The handle of a charging plug is split lengthwise; this is the front half. Datum: centre of the nose's shoulder, x toward the grip, y up, z forward from the split.

- Rear half: meets it at z 0 and must not shift against it.
- Nose: a 41 mm neck from x 4 to 7, between a 51.4 mm flange and a 45 mm collar, with lugs 2.6 mm wide above and below. Under the flange is a keel 8 mm wide, down to y -28.7, which the handle continues.
- Latch lever: 11 mm wide, on a 4 mm pin at (39, 28), put in from the front, whose 5 mm head sits at z 10 to 11.5. It turns 5°. Its 6 mm spring stands at x 75, y 9.
- Switch boot: 7.5 mm neck at x 63, y 20 to 22.
- Lead: 20 mm, leaving on an axis that drops 30° from (70, 0). It needs 0.7 mm of squeeze a side against a 100 N tug.
- Tail cap: 2 mm wall, slipped over the end from 97 mm along that axis.
- Plug pulled with 100 N, half of it on this end of the pin.
- Rain gets in and must get out.
- 20,000 a year.

Nose, wires and switch are laid into an open half, so the shell parts on the middle plane and its ribs and bosses face the opening. It is injection moulded in flame-retardant polycarbonate with a 2.5 mm wall.

The front wall, 2.6 mm thick, sits in the nose's 3 mm neck, so flange and collar take pull and push without screws. Notches for the lugs stop the nose turning.

Three ribs squeeze the lead. Their arc is centred 0.7 mm behind the split, which gives the bite.

The pin bears over 4.1 mm: 50 / (4 × 4.1) = 3 MPa.

A 2 mm floor separates the lever's channel from the wires and grips the switch boot. A 3 mm cross hole drains the channel. Two slits in the lower seam drain the rest.

Six bosses take screws from behind. Spigots on them, 5.4 mm across and 1.4 mm high, locate the rear half, and a 1.1 mm lip overlaps the seam.

CAD program (CadQuery, mm):

```python
"""Handle front."""

from math import radians, tan
import cadquery as cq

CABLE = 20
BITE = 0.7
BARREL, CREST, SHELL = 25.7, 34.4, 2.5
FLANGE = 4
NECK_D = 41
KEEL, KEEL_W, KEEL_L = 28.7, 8, 28
GRIP = cq.Location((70, 0, 0), (0, 0, 1), -30)
CAP_FROM, SPIGOT_END, CAP_END, CAP_WALL = 97, 107.5, 114, 2
HEAD_ROWS = [*(((x, -BARREL), (x, CREST), BARREL, 1) for x in (2, 14, 26, 38, 48)),  # lower edge, upper edge, half width, share of the crested section
             ((56.5, -25.6), (57.5, 34.2), 25.4, 1), ((63.5, -24.2), (67, 30.8), 23, 0.75), ((69.5, -22.8), (77.5, 23), 19.8, 0.35), ((75.5, -23.6), (88.5, 14.2), 18.3, 0.1)]
GRIP_ROWS = [(24, -18, 21, 18), (38, -20, 21, 18.2), (52, -22.5, 21, 18.5), (67, -23.8, 21, 18.7), (82, -24, 21, 18.7), (CAP_FROM + 1, -23.7, 21, 18.5)]  # along, lower, upper, half width
CAP_ROWS = [(CAP_FROM + 0.1, -23.7, 21, 18.5), (108.5, -22.7, 20.7, 18.1), (CAP_END, -17, 19.5, 16.8)]
CRESTED = [(0, 0), (.031, .375), (.125, .707), (.267, .927), (.428, 1), (.588, .927), (.73, .72), (.84, .53), (.93, .44), (.985, .26), (1, 0)]  # shares of height and half width
OVAL = [(0, 0), (.024, .38), (.1, .7), (.24, .92), (.42, 1), (.6, .99), (.75, .92), (.865, .77), (.945, .55), (.987, .29), (1, 0)]
CLAMP_AT = 84
PIN_SEAT = 10
LABEL = (23, -2.5)
SHELL_SCREWS = [(16, 21.7), (31, -19), (57, -19)] + [(GRIP * cq.Location((x, y, 0))).toTuple()[0][:2] for x, y in ((27, 14.5), (CLAMP_AT, 14.5), (CLAMP_AT, -15.5))]  # from behind
PIVOT = (39, 28)
PIN = 4
LEVER_W = 11
LEVER_LOW, FLOOR, CHANNEL_END, BUTTON_END, DRAIN = 27.5, 22, 9, 85, (85.7, 11)
SPRING_AT = (75, CHANNEL_END)
SPRING_D = 6
PLUNGER = (63, 26.7)
AXIAL = cq.Location((0, 0, 0), (0, 1, 0), 90)  # lays a round piece's z along the plug's x


def pegs(spots, d, tip, root, draft=0.6):
    """Drafted bosses or cored holes: d across at the tip, wider toward the root."""
    height = abs(tip - root)
    way = cq.Vector(0, 0, 1 if tip > root else -1)
    peg = cq.Solid.makeCone(d / 2 + height * tan(radians(draft)), d / 2, height, cq.Vector(0, 0, root), way)
    return cq.Workplane().pushPoints(spots).eachpoint(peg, useLocalCoordinates=True)


def pads(spots, length, width, tip, root, draft=0.7, on=cq.Location()):
    """Drafted ribs, lugs or pockets: length by width at the tip, wider toward the root."""
    more = 2 * abs(tip - root) * tan(radians(draft))
    pad = (
        cq.Workplane(origin=(0, 0, root))
        .rect(length + more, width + more)
        .workplane(offset=tip - root)
        .rect(length, width)
        .loft(ruled=True)
    )
    return cq.Workplane(cq.Plane(on)).pushPoints(spots).eachpoint(pad.val(), useLocalCoordinates=True)


def half_section(low, high, half, crested, inset):
    """The handle's section in front of the parting, from its lower to its upper edge, moved in by inset."""
    rise = high - low
    shares = [cq.Vector(a) * crested + cq.Vector(b) * (1 - crested) for a, b in zip(CRESTED, OVAL)]
    points = [low + rise * s.x + cq.Vector(0, 0, half * s.y) for s in shares]
    up = rise.normalized()
    ways = [cq.Vector(0, 0, 1), *((b - a).normalized() for a, b in zip(points, points[2:])), cq.Vector(0, 0, -1)]
    points = [p + w.cross(up.cross(cq.Vector(0, 0, 1))) * inset for p, w in zip(points, ways)]
    ends = [(w + up * 0.04) * ((a - b).Length / step) for w, a, b, step in ((ways[0], *points[:2], 1), (ways[-1], *points[-2:], 0.7))]
    curve = cq.Edge.makeSpline(points, tangents=ends, parameters=[0, 1, 2, 3, 4, 5, 6, 6.9, 7.6, 8.2, 8.9], scale=False)
    return cq.Wire.assembleEdges([curve, cq.Edge.makeLine(points[-1], points[0])])


def grip_row(along, low, high, half):
    a, b = (cq.Vector((GRIP * cq.Location((along, y, 0))).toTuple()[0]) for y in (low, high))
    return a, b, half, 0


def handle_rows():
    """The rows of head and grip, with a faired row between each two."""
    rows = [(cq.Vector(a), cq.Vector(b), w, c) for a, b, w, c in HEAD_ROWS] + [grip_row(*r) for r in GRIP_ROWS]
    past = [[p * 2 - q for p, q in zip(*pair)] for pair in (rows[:2], rows[:-3:-1])]
    long = [past[0], *rows, past[1]]
    between = [[((b + c) * 9 - a - d) / 16 for a, b, c, d in zip(*long[k:k + 4])] for k in range(len(rows) - 1)]
    return [r for pair in zip(rows, between) for r in pair] + rows[-1:]


def across(frame, x, side, lean):
    """A block on one side of a plane across the handle, which leans by the draft."""
    plane = cq.Plane(frame * cq.Location((x, 0, 0), (0, 1, 0), 90 * side + lean))
    return cq.Workplane(plane).box(400, 400, 400, centered=(True, True, False))


def handle_form(inset, ends=0):
    """Half the handle with the cap's spigot, moved in by inset, and by ends at its end walls."""
    rows = [(CAP_FROM - 6, *CAP_ROWS[0][1:]), CAP_ROWS[1]]
    spigot = cq.Workplane(
        obj=cq.Solid.makeLoft([half_section(*grip_row(*r), CAP_WALL + 0.1 + inset * 0.8) for r in rows])
    ).intersect(across(GRIP, SPIGOT_END - ends, -1, -0.7))
    return (
        cq.Workplane(obj=cq.Solid.makeLoft([half_section(*r, inset) for r in handle_rows()]))
        .intersect(across(cq.Location(), FLANGE + 0.05 + ends, 1, 0.7))
        .intersect(across(GRIP, CAP_FROM - ends, -1, -0.7))
        .union(spigot)
    )


def lever_slot():
    return (
        cq.Workplane()
        .polyline([(0, LEVER_LOW), (62, LEVER_LOW), (71, FLOOR + 0.5), (78, CHANNEL_END + 3), (BUTTON_END + 1, CHANNEL_END + 3), (BUTTON_END + 1, 40), (0, 40)])
        .close()
        .extrude(LEVER_W / 2 + 0.4, taper=0.7)
    )


def lap(inset, width, rise):
    """Strips along the lower and the upper seam, for the lip and its rebate."""
    rows = [(low, high, (high - low).normalized()) for low, high, *_ in handle_rows()[1:-1]]
    strips = []
    for edge in ([(low, up) for low, _, up in rows], [(high, -up) for _, high, up in rows if high.x > BUTTON_END + 20]):
        sections = []
        for z, half in ((-rise / 5, width / 2), (rise, width / 2 - 0.05)):
            a, b = (cq.Edge.makeSpline([p + inward * (inset + s * half) + cq.Vector(0, 0, z) for p, inward in edge]) for s in (-1, 1))
            sections.append(cq.Wire.assembleEdges([
                a, cq.Edge.makeLine(a.endPoint(), b.endPoint()),
                b, cq.Edge.makeLine(b.startPoint(), a.startPoint()),
            ]))
        strips.append(cq.Solid.makeLoft(sections, ruled=True))
    return cq.Workplane().newObject(strips)


def weep_holes():
    """Slits in the lower seam, too narrow for a 1 mm probe, at the low points of head and grip"""
    head = pads([(43, -24.5)], 6, 5, 0.4, -1.5)
    return head.union(pads([(CLAMP_AT - 7, -22.7)], 6, 5, 0.4, -1.5, on=GRIP))


def handle_shell():
    """What both halves share, drawn in front of the parting."""
    x, y = SPRING_AT
    # floor of the lever's channel
    floor = cq.Wire.makePolygon(
        [cq.Vector(*p) for p in ((5, 23.5), (24, 23.5), (32, FLOOR - 2), (x - 7, FLOOR - 2), (x - 7, y - 2), (99, y - 2), (99, y), (x - 5, y), (x - 5, FLOOR), (32.3, FLOOR), (24.3, 25.5), (5, 25.5))],
        close=True,
    )
    floor_root = floor.offset2D(BARREL * tan(radians(0.5)), "intersection")[0].moved(cq.Location((0, 0, BARREL)))
    inside = (
        cq.Workplane(obj=cq.Solid.makeLoft([floor, floor_root], ruled=True))
        .union(pads([(x + s * 2.4, y + 1.5) for s in (-1, 1)], 1.2, 5, SPRING_D / 2 - 0.2, BARREL))  # ribs that seat the spring
        .union(pegs([PIVOT], 8, LEVER_W / 2 + 0.4, 16))
        .union(pads([(CLAMP_AT + s, 0) for s in (-3.2, 0, 3.2)], 1.2, 50, 0, BARREL, on=GRIP))  # ribs that clamp the cable
        .intersect(handle_form(SHELL / 2))
    )
    keel = (
        cq.Workplane()
        .polyline([(FLANGE + 0.2, -KEEL), (KEEL_L - 2, -KEEL), (KEEL_L + 2, 1.5 - BARREL), (FLANGE + 0.2, 1.5 - BARREL)])
        .close()
        .extrude(KEEL_W / 2, taper=5)
    )
    boot = cq.Workplane("XZ", origin=(PLUNGER[0], FLOOR - 1, -0.05)).circle(3.6).extrude(1.5, both=True)
    neck = cq.Workplane("YZ", origin=(FLANGE - 1, 0, -0.1)).circle(NECK_D / 2 + 0.2).extrude(4.5)
    clamp = cq.Workplane(cq.Plane(GRIP * cq.Location((CLAMP_AT, 0, -BITE)) * AXIAL)).circle(CABLE / 2).extrude(4.5, both=True)
    outlet = cq.Workplane(cq.Plane(GRIP * cq.Location((SPIGOT_END - 1, 0, -0.3)) * AXIAL)).circle(CABLE / 2 + 0.8).extrude(2.5, both=True)
    # recess for the rating label
    label = pads([LABEL], 32, 17, 20, 30, draft=3).cut(cq.Workplane("YZ").circle(BARREL - 0.6).extrude(50, both=True))
    return (
        handle_form(0)
        .union(keel)
        .cut(handle_form(SHELL, 2.6))
        .union(inside)
        .cut(lever_slot())
        .cut(boot)  # squeezes the plunger's boot
        .cut(neck)
        .cut(pads([(FLANGE + 1.25, s * 21) for s in (-1, 1)], 4.5, 3, 1.45, 0))  # notches for the nose's lugs
        .cut(clamp)
        .cut(outlet)
        .cut(pegs([PIVOT], PIN + 0.1, LEVER_W / 2, PIN_SEAT))
        .cut(pegs([PIVOT], 5.6, PIN_SEAT, 18, draft=2))
        .cut(pegs([DRAIN], 3, 0.5, 18))
        .cut(label)
    )


bosses = pegs(SHELL_SCREWS, 6.2, 0, BARREL).intersect(handle_form(SHELL / 2))
shell = (
    handle_shell()
    .union(bosses)
    .union(lap(1.85, 1.1, -1.2))
    .cut(weep_holes())
    .union(pegs(SHELL_SCREWS, 5.4, -1.4, 0.5))  # spigots that locate the other half
    .cut(pegs(SHELL_SCREWS, 2.2, 11.5, -1.4))
)

result = shell
```
